This wheel drives a rubber track on a 207 kg robot; we build 40 a year. Measure from the track's middle plane, outward positive, in mm.

The track is 160 wide and runs on a radius of 185. A guide rib, 16 wide and 10 high, runs round its middle. On each side of the rib it has a row of drive teeth 7 deep, pitched 12.9 at the cords, which lie 8 outside the running face. The wheel must drive the inboard row; the outboard row may run on a plain band.

The shaft is Ø25 from a Ø30 shoulder at -38 and ends at +29.5, with a key 8 x 7 x 63 centred at -4.5 and an M10 end screw with a Ø38 washer. A fixed bearing housing, Ø72, reaches out to -40. The hull's side is at -105. A 0.8 sheet cover will close the outer end, flush with the running face.

Peak torque is 200 N·m. The wheel also stands on the ground unsprung, so allow for 3,500 N in a bump. Expect mud and grit.

The track's pitch sets the tooth count: 2π × (185 + 8) / 12.9 = 94. Module 4 then puts the tips at 192 mm, which fills the track's 7 mm tooth depth.

A wheel of this size from solid would be mostly chips, and 40 a year pay for a pattern but not for a die. So it is sand cast in A356, heat-treated to T6, then turned, hobbed and broached. The cast faces have 1.5° of draft.

The 5 mm web stands under the track's middle, so a bump doesn't bend it sideways. Six Ø94 holes lighten it and leave spokes 16 mm wide; 3,500 N on one of them is 44 MPa. The rim is 4 mm thick under the tooth roots and under the 20 mm wide groove for the rib.

The hub is 68 mm long for the key. At 200 N·m the key's straight 55 mm press on the keyway with about 97 MPa. A step on the outer rim takes the cover.

CAD program (CadQuery, mm):

```python
"""Drive wheel. Its teeth drive the track's inner row, its groove takes the guide rib, and its plain band carries the outer row. The casting is heat-treated to T6. The axis is z, outward from the robot's middle; the track's middle plane is z = 440."""

import math
import cadquery as cq

BOND = 0.15  # a film of adhesive
BACKLASH = 0.06  # of a spur wheel, in modules
KEY_W = 8
KEY_HUB = 3.3
TRACK_Y = 440
TRACK_TOOTH = 7
GROOVE_W = 20
GROOVE_DEPTH = 12
SPROCKET_MODULE, SPROCKET_TEETH, SPROCKET_Y, SPROCKET_END_Y, SPROCKET_HUB_Y = 4, 94, 362, 473, 402
SPROCKET_TIP = SPROCKET_MODULE * (SPROCKET_TEETH + 2) / 2
SPROCKET_R = SPROCKET_TIP - TRACK_TOOTH  # where the track's teeth end
SPROCKET_RIM, SPROCKET_WEB, SPROCKET_HUB_L, SPROCKET_HUB_D = 4, 5, 68, 46
SPROCKET_HOLES, SPROCKET_HOLE_D, SPROCKET_HOLE_R = 6, 94, 110
COVER_T = 0.8
COVER_LAP = 10.5
CAP_T = COVER_T


def polar(r, angle):
    return r * math.cos(math.radians(angle)), r * math.sin(math.radians(angle))


def section(*corners):
    """Half the section of a round piece, (radius, z, corner radius), ready to revolve about Z."""
    points = [cq.Vector(c[0], c[1]) for c in corners]
    profile = cq.Workplane("XZ").moveTo(points[0].x, points[0].y)
    for i in range(1, len(points)):
        p = points[i]
        if len(corners[i]) < 3:
            profile = profile.lineTo(p.x, p.y)
            continue
        r = corners[i][2]
        back, on = (points[i - 1] - p).normalized(), (points[(i + 1) % len(points)] - p).normalized()
        half = back.getAngle(on) / 2
        run = r / math.tan(half)
        a, b = p + back * run, p + on * run
        crown = p + (back + on).normalized() * (r / math.sin(half) - r)
        profile = profile.lineTo(a.x, a.y).threePointArc((crown.x, crown.y), (b.x, b.y))
    return profile.close()


def tooth_angle(module, teeth, r, pressure, backlash):
    """Half the angle that an involute tooth takes up at radius r."""
    base = module * teeth / 2 * math.cos(pressure)
    involute = lambda a: math.tan(a) - a
    return (math.pi / 2 - backlash / module) / teeth + involute(pressure) - involute(math.acos(min(base / r, 1)))


def spur(module, teeth):
    """The outline of an involute spur wheel of 20 degrees with a tooth on +x."""
    pitch_r, pressure = module * teeth / 2, math.radians(20)
    root, tip = pitch_r - 1.25 * module, pitch_r + module
    flank = lambda k, r, side: polar(r, k * 360 / teeth + side * math.degrees(tooth_angle(module, teeth, r, pressure, BACKLASH * module)))
    wheel = cq.Workplane("XY").moveTo(*flank(0, root, -1))
    for k in range(teeth):
        wheel = (
            wheel.threePointArc(flank(k, pitch_r, -1), flank(k, tip, -1))
            .lineTo(*flank(k, tip, 1))
            .threePointArc(flank(k, pitch_r, 1), flank(k, root, 1))
            .lineTo(*flank(k + 1, root, -1))
        )
    return wheel.close()


def make_sleeve(d, bore, z0, z1):
    """Any plain tube, washer or spacer."""
    return cq.Workplane("XY", origin=(0, 0, z0)).circle(d / 2).circle(bore / 2).extrude(z1 - z0)


CAST_DRAFT = math.tan(math.radians(1.5))
SPROCKET_GROOVE = (TRACK_Y - GROOVE_W / 2, TRACK_Y + GROOVE_W / 2)
SPROCKET_STEP = SPROCKET_R - CAP_T - BOND


def sprocket_casting():
    """Half the drive wheel's section. Web and parting lie under the track's middle."""
    rim, floor = SPROCKET_TIP - 2.25 * SPROCKET_MODULE - SPROCKET_RIM, SPROCKET_R - GROOVE_DEPTH - SPROCKET_RIM
    hub, shelf, web = SPROCKET_HUB_D / 2, GROOVE_W / 2 + SPROCKET_RIM, SPROCKET_WEB / 2

    def side(s, rim_end, hub_end):
        lean = lambda y, to: abs(y - TRACK_Y - s * to) * CAST_DRAFT
        return [(0, hub_end), (hub, hub_end), (hub + lean(hub_end, web), TRACK_Y + s * web, 6), (floor - 1, TRACK_Y + s * web, 4),
                (floor, TRACK_Y + s * shelf, 2), (rim - lean(rim_end, shelf), TRACK_Y + s * shelf, 3), (rim, rim_end)]

    outside = [(SPROCKET_TIP, SPROCKET_Y), (SPROCKET_TIP, TRACK_Y + 5), (SPROCKET_R, TRACK_Y + 5, 3), (SPROCKET_R, SPROCKET_END_Y)]
    return section(*side(-1, SPROCKET_Y, SPROCKET_HUB_Y), *outside, *side(1, SPROCKET_END_Y, SPROCKET_HUB_Y + SPROCKET_HUB_L)[::-1])


bore, length, outside = 25, SPROCKET_END_Y - SPROCKET_Y, 2 * SPROCKET_TIP + 2
toothed = TRACK_Y - SPROCKET_Y

tooth_gaps = (
    cq.Workplane("XY")
    .circle(outside / 2)
    .extrude(toothed)
    .cut(spur(SPROCKET_MODULE, SPROCKET_TEETH).extrude(toothed))
    .translate((0, 0, SPROCKET_Y))
)
holes = (
    cq.Workplane("XY", origin=(0, 0, SPROCKET_END_Y))
    .polarArray(SPROCKET_HOLE_R, 0, 360, SPROCKET_HOLES)
    .circle(SPROCKET_HOLE_D / 2)
    .extrude(-SPROCKET_HUB_L)
)
shaft = cq.Workplane("XY", origin=(0, 0, SPROCKET_Y)).circle(bore / 2).extrude(length)
keyway = cq.Workplane("XY", origin=(0, 0, SPROCKET_Y)).box(bore / 2 + KEY_HUB, KEY_W, length, centered=(False, True, False))

sprocket = (
    sprocket_casting()
    .revolve(360, (0, 0, 0), (0, 1, 0))
    .cut(make_sleeve(outside, 2 * (SPROCKET_R - GROOVE_DEPTH), *SPROCKET_GROOVE))
    .cut(make_sleeve(outside, 2 * SPROCKET_STEP, SPROCKET_END_Y - COVER_LAP, SPROCKET_END_Y))
    .cut(tooth_gaps)
    .cut(holes)
    .cut(shaft)
    .cut(keyway)
)

result = sprocket
```
